Behind a snow blower's chute lie a belt drive, two gear motors and a cable drum. They need a lid against snow. Coordinates: x from the middle, y rearward, z up from the ground.
- Fixing: M5 threads in a deck, top z 331, at (±88, -62).
- Chute: axis (50, -170); its flange of radius 70 turns at z 349 to 353.
- The gear's housing round that axis is 173 mm across and 347.6 high, with a bulge of radius 24.5 at (16.5, -78). Its four screw lobes, of radius 8, lie 93 mm from the axis at 40, 140, 212 and 328 degrees; they are 335 high, their screws' heads 337.8.
- The drum, 26 mm across at (-27, -78), reaches z 357.
- The cover in front has its top at z 334; within x ±134 it ends at y -121.
- A 5 mm cable rises through z 360 at about (35, -69) and sways.
- The whole blower tips back 18 degrees about y -25, z 205. The carrier's front stands at y 24 within x ±122, and at y -8 outside x ±135.
- Sun, ice, -25 °C; 2,000 a year.

The lid bears nothing but snow, so it is a 3 mm ASA shell, open downward and held by two screws. Both screws stand in wells that reach down to the deck, so no tall bosses are loaded.

The top lies at z 362, 2 mm above the drum once the wall is taken off. Round the chute the shell is cut back to a collar that leaves about 4.5 mm to the turning flange, so a skin of ice doesn't jam it. Where it meets the gear's housing, its edge follows it with a gap of about 0.5 to 1.5 mm; along the front it ends 0.5 mm higher than the cover. These edges lean 3 degrees, as the mould's halves shut beside them.

The front wall stands at y -112 but the cover ends at y -121. A plain wall would leave a 9 mm slit; beyond the deck's edge at x -100, snow or a small finger could reach the running belt through it. So a 3 mm flange runs along the wall's foot, 0.5 mm above the cover and out to y -125, which is 4 mm past the cover's edge. The lid therefore comes off before the cover does. Below the flange's ends the wall's corners are cut back and lean 3 degrees, or the flange would lock the lid in its mould.

Notches as high as the gear's housing, up to z 348, would leave holes 13 mm high over its screw lobes. Over the lobes they end at z 338.5, 0.7 mm above the screws' heads, and the flange rises over them, still 3 mm thick.

In plan the rear corners are cut off, from x ±136 to ±114. Tipped back 18 degrees, full-width corners would strike the carrier's front outside x ±122. A 44 x 8 mm slot in the top lets the cable sway. The rear wall has an 18 x 28 mm window, formed by a slide.

CAD program (build123d, mm):

```python
"""Hood."""

import math
from functools import cache
from itertools import combinations
from build123d import *

WALL = 3
DRAFT = 1.5
SHUT_OFF = 3  # the lean of an open edge, beside which a mould's halves shut on each other
INNER_R, ROOT_R = WALL / 2, WALL / 4  # the rounds in an inside corner and at the root of a rib or collar
GAP = 0.5  # seam between two covers
CLEAR = {3: 3.4, 4: 4.5, 5: 5.5, 6: 6.6, 8: 9, 10: 11, 12: 13}  # clearance holes by thread
SIDES = (1, -1)  # left, right
COVER_Z = 334
HOOD_FLANGE = [(-134, -125), (134, -125), (134, -111.2), (-134, -111.2)]  # from the front wall out over the cover's edge
LOBE_ROOM_Z = 338.5  # just above the screws in the housing's lobes
HOOD = [(136, -113.5, 272), (136, -70, 272), (114, -38, 272), (134, -111.5, 345), (134, -70.5, 345), (112.9, -39.8, 345), (112, -111.1, 362), (112, -72, 362), (100, -54, 362)]
HOOD_SCREWS, HOOD_WINDOW = [(s * 88, -62) for s in SIDES], [(48, 296, 2), (66, 296, 2), (66, 324, 2), (48, 324, 2)]
CHUTE_X, CHUTE_Y, CHUTE_Z = 50, -170, 349
FLANGE_R = 70
CHUTE_DECK = 331
RING_MODULE = 2.5
RING_TEETH = 64
PINION_TEETH = 14
RING_SHIFT = -0.1
PINION_SHIFT = 0.3
PINION_ANGLE, RETAINER_R, RETAINER_BOLT_R, RETAINER_BOLTS = 110, 86.5, 93, (40, 140, 212, 328)
DRUM_AT = (-27, -78)
DRUM_R = 10
SHEATH_Y = DRUM_AT[1] + DRUM_R


def polar(r, degrees, u=0, v=0):
    return u + r * math.cos(math.radians(degrees)), v + r * math.sin(math.radians(degrees))


def neighbours(corners):
    """Each corner with its radius and the unit ways to the corner before and after it."""
    points = [Vector(c[0], c[1]) for c in corners]
    for k, (corner, p) in enumerate(zip(corners, points)):
        yield p, corner[2] if len(corner) > 2 else 0, (points[k - 1] - p).normalized(), (points[(k + 1) % len(points)] - p).normalized()


def outline(corners, plane=Plane.XY):
    """A face through corners (u, v) or (u, v, radius)."""
    ends, edges = [], []
    for p, r, back, on in neighbours(corners):
        half = math.radians(back.get_angle(on)) / 2
        ends.append((p + back * (r / math.tan(half)), p + on * (r / math.tan(half))))
        if r:
            edges.append(Edge.make_three_point_arc(ends[-1][0], p + (back + on).normalized() * (r / math.sin(half) - r), ends[-1][1]))
        edges.append(len(ends))
    edges = [Edge.make_line(ends[e - 1][1], ends[e % len(ends)][0]) if isinstance(e, int) else e for e in edges]
    return plane.location * Face(Wire(edges))


def inset(corners, d):
    """The corners of the outline that runs d further in."""
    turn = math.copysign(1, sum(a[0] * b[1] - a[1] * b[0] for a, b in zip(corners, corners[1:] + corners[:1])))
    moved = []
    for p, r, back, on in neighbours(corners):
        convex = math.copysign(1, on.cross(back).Z * turn)
        q = p + (back + on).normalized() * (convex * d / math.sin(math.radians(back.get_angle(on)) / 2))
        moved.append((q.X, q.Y, max(r - convex * d, 0.5) if r else 0))
    return moved


def flipped(corners, side=-1):
    return [(side * c[0], *c[1:]) for c in corners]


def oblong(u0, v0, u1, v1, r=0):
    return [(u0, v0, r), (u1, v0, r), (u1, v1, r), (u0, v1, r)]


def stack(corners, levels, plane=Plane.XY):
    """A solid through one outline, set in by d at each level (height, d)."""
    return Solid.make_loft([outline(inset(corners, d), plane.offset(h)).outer_wire() for h, d in levels], ruled=True)


def prism(corners, h0, h1, d=0, draft=DRAFT, plane=Plane.XY):
    """An outline, set in by d at h0, that narrows by its draft toward h1."""
    return stack(corners, [(h0, d), (h1, d + abs(h1 - h0) * math.tan(math.radians(draft)))], plane)


def block(x0, x1, y0, y1, z0, z1):
    return Solid.make_box(abs(x1 - x0), abs(y1 - y0), abs(z1 - z0), Plane((min(x0, x1), min(y0, y1), min(z0, z1))))


def peg(at, d, h0, h1, draft=0.0, plane=Plane.XY):
    """A round solid, d across at h0, that widens by its draft toward h1."""
    start = Plane(plane.from_local_coords((at[0], at[1], h0)), x_dir=plane.x_dir, z_dir=plane.z_dir * math.copysign(1, h1 - h0))
    if not draft:
        return Solid.make_cylinder(d / 2, abs(h1 - h0), start)
    return Solid.make_cone(d / 2, d / 2 + abs(h1 - h0) * math.tan(math.radians(draft)), abs(h1 - h0), start)


def facet_planes(corners):
    """Outward normal and distance of each flat face round the corner points."""
    points, planes = [Vector(c) for c in corners], []
    for a, b, c in sorted(combinations(points, 3), key=lambda t: -(t[1] - t[0]).cross(t[2] - t[0]).length):
        normal = (b - a).cross(c - a)
        for n in (normal.normalized(), -normal.normalized()) if normal.length > 1 else ():
            if all(n.dot(p - a) < 0.05 for p in points) and all(n.get_angle(m) > 1 for m, _ in planes):
                planes.append((n, n.dot(a)))
    return planes


@cache
def facet_core(corners, radius, open_to):
    core = block(-900, 900, -900, 900, -900, 900)
    planes = facet_planes(corners)
    mouths = [(n, d) for n, d in planes if any(n.get_angle(Vector(way)) < 0.5 for way in open_to)]
    for n, d in planes:
        core = core.split(Plane(n * (d - radius + (radius + 8) * ((n, d) in mouths)), z_dir=n), Keep.BOTTOM)
    return core, mouths


def faceted(corners, radius, wall=0, open_to=(), twin=True):
    """A body with flat facets and round edges through its corner points (and their mirror images), or with wall the room in it.
    It is cut square where it is open, and a room runs on past there."""
    core, mouths = facet_core(tuple(corners + flipped(corners) * twin), radius, tuple(open_to))
    solid = core.offset_3d([], radius - wall, kind=Kind.ARC)
    for n, d in mouths:
        solid = solid.split(Plane(n * (d + wall), z_dir=n), Keep.BOTTOM)
    return solid


def creases(solid, hollow=False):
    """The edges that stand out sharply, or with hollow those in sharp inside corners."""
    sides = {}
    for face in solid.faces():
        for edge in face.edges():
            sides.setdefault(edge, []).append((face, edge))
    found = []
    for (a, edge), (b, _) in (pair for pair in sides.values() if len(pair) == 2):
        n, m = a.normal_at(edge @ 0.5), b.normal_at(edge @ 0.5)
        if n.get_angle(m) > 25 and (n.cross(m).dot(edge % 0.5) < 0) == hollow:
            found.append(edge)
    return found


DOWN = (0, 0, -1)
FACING = Plane.XZ  # sketches in (x, z), heights along -y
PINION_AT = polar(RING_MODULE * ((RING_TEETH + PINION_TEETH) / 2 + RING_SHIFT + PINION_SHIFT), PINION_ANGLE, CHUTE_X, CHUTE_Y)


def retainer_plan(h0, h1, grow=0.0, lobes=True, draft=-DRAFT, r=0):
    """Outside of the gear's housing: a drum with a bulge over the pinion and four screw lobes; r rounds its top."""
    parts = [peg((CHUTE_X, CHUTE_Y), 2 * (RETAINER_R + grow), h0, h1, draft), peg(PINION_AT, 2 * (24.5 + grow), h0, h1, draft)]
    parts = [part.fillet(r, part.edges().sort_by(Axis.Z)[-1:]) if r else part for part in parts]
    parts += [peg(polar(RETAINER_BOLT_R, a, CHUTE_X, CHUTE_Y), 2 * (8 + grow), h0, h1, draft) for a in RETAINER_BOLTS if lobes]
    return parts[0].fuse(*parts[1:])


def hood_skin(wall=0):
    wells = [peg(at, 11 + 2 * wall, CHUTE_DECK + WALL - wall, 370, DRAFT) for at in HOOD_SCREWS]
    return faceted(HOOD, 6, wall, [DOWN]).cut(peg((CHUTE_X, CHUTE_Y), 2 * (FLANGE_R + 3 + wall), 260, 370, 1), *wells)


def lobe_rooms(wall=0):
    """Over the two screw lobes that the front wall crosses, or with wall the outside of the flange there."""
    return [peg(polar(RETAINER_BOLT_R, a, CHUTE_X, CHUTE_Y), 2 * (8 + GAP + wall), LOBE_ROOM_Z + wall, 260, SHUT_OFF) for a in RETAINER_BOLTS[:2]]


def hood_flange():
    """Along the front wall's foot; it closes the slit to the cover and rises over the screw lobes."""
    foot = COVER_Z + GAP
    return [prism(HOOD_FLANGE, foot, foot + WALL), *[(prism(HOOD_FLANGE, foot, CHUTE_Z) & hump).solid() for hump in lobe_rooms(WALL)]]


def hood_notches():
    """Over the cover in front, the gear's housing and its screw lobes. The first also cuts back the corners under the flange's ends, so that it leaves the mould."""
    front = [(-140, -130), (140, -130), (140, -111), (129, -111), (129, -88), (-129, -88), (-129, -111), (-140, -111)]
    return [prism(front, COVER_Z + GAP, 260, draft=-SHUT_OFF), retainer_plan(CHUTE_Z - 1, 260, GAP, lobes=False, draft=SHUT_OFF), *lobe_rooms()]


def hood_window(rear=-35):
    return prism(HOOD_WINDOW, 44, -rear, draft=-1, plane=FACING)


with BuildPart() as hood:
    add(hood_skin())
    add(hood_skin(WALL), mode=Mode.SUBTRACT)
    add(hood_flange())
    add(hood_notches() + [hood_window()], mode=Mode.SUBTRACT)
    add([peg(at, CLEAR[5], CHUTE_DECK - 1, CHUTE_DECK + 4) for at in HOOD_SCREWS], mode=Mode.SUBTRACT)
    add(prism(oblong(18, SHEATH_Y - 4, 62, SHEATH_Y + 4, 3), 355, 365, draft=-1), mode=Mode.SUBTRACT)  # the cable leaves here
    fillet([edge for edge in creases(hood.part, hollow=True) if edge.length > 50 and edge.center().Y > HOOD_FLANGE[2][1]], INNER_R)  # behind the chute's collar
    fillet([edge for edge in creases(hood.part, hollow=True) if edge.length > 30 and edge.center().Z > CHUTE_Z], ROOT_R)  # round the screws' wells

result = hood.part
```
